A drone's ailerons, elevators and rudders must come off for repair while the ribs at their ends stay in place. This pin carries the free end of one surface. Distances are from the surface's end face.

- The surface is of aluminium and has a 6.03 mm bore, 33 mm deep.
- A plain bush with a 6.05 mm bore sits in the rib, from 0.7 to 4.7 mm outside the face.
- An M3 screw passes through the surface's wall into the pin, 15.5 mm inside the face. Lifted from its seat, it can slide 5 mm further in along a slot, and the pin must then free the surface.
- Load: 50 N across the pin, with ±25 degrees of slow swinging.
- It works in salt air, without greasing.
- 180 pieces a year.

The pin has two positions, and they set its length. In service it stands 4.5 mm out of the surface, so it fills 3.8 of the bush's 4 mm. Drawn back by the slot's 5 mm, its tip lies 0.5 mm inside the face and the surface drops out.

Inside, it is 25 mm long. Drawn back it reaches 30 mm, which leaves 3 mm of the bore free. The whole pin is thus 29.5 mm.

It is a piece of 6 mm ground bar, since a ground surface already gives the fit in bush and bore without turning. One M3 thread crosses it 15.5 mm from the face, and the screw in it both holds the pin and serves as its handle.

Fifty newtons hardly stress 6 mm of steel; the bores fix the diameter. I use stainless steel 316, in which the short thread holds. Alloy steel would need nickel plating against salt, and that must stay thin, because the bore leaves only 0.03 mm: a layer of 0.01 mm already adds 0.02 mm to the diameter. So thin a layer has pores, and in salt air alloy steel rusts through them until the pin sticks in its bore.

Bare, stainless steel would make the aluminium round it corrode in salt air, and the pin would stick again. So it has a baked-on PTFE coating, at most 0.01 mm thick, on all but the thread. The bar is ground to h8, thus never over 6 mm; coated, the pin measures at most 6.02 mm and keeps at least 0.01 mm of room in the bore. The coating's pores bare too little steel to harm the aluminium, and where it wears off in the bush, the steel beneath does not rust. The model below draws the bar before coating.

The model, in CadQuery:

```python
"""Hinge pin."""

import cadquery as cq

HINGE_D = 6  # ground bar of stainless steel 316, before its PTFE coating of at most 0.01
PIN_SCREW = 15.5
PIN_IN = 25
PIN_OUT = {"Hinge pin": 4.5, "Horn pin": 7}
TAP_DRILL_D = 3

name = "Hinge pin"

pin = (
    cq.Workplane("XY", origin=(0, 0, -PIN_IN))
    .circle(HINGE_D / 2)
    .extrude(PIN_IN + PIN_OUT[name])
)

hole = (
    cq.Workplane("XZ", origin=(0, HINGE_D / 2, -PIN_SCREW))
    .circle(TAP_DRILL_D / 2)
    .extrude(HINGE_D + 1)
)

result = pin.cut(hole)
```
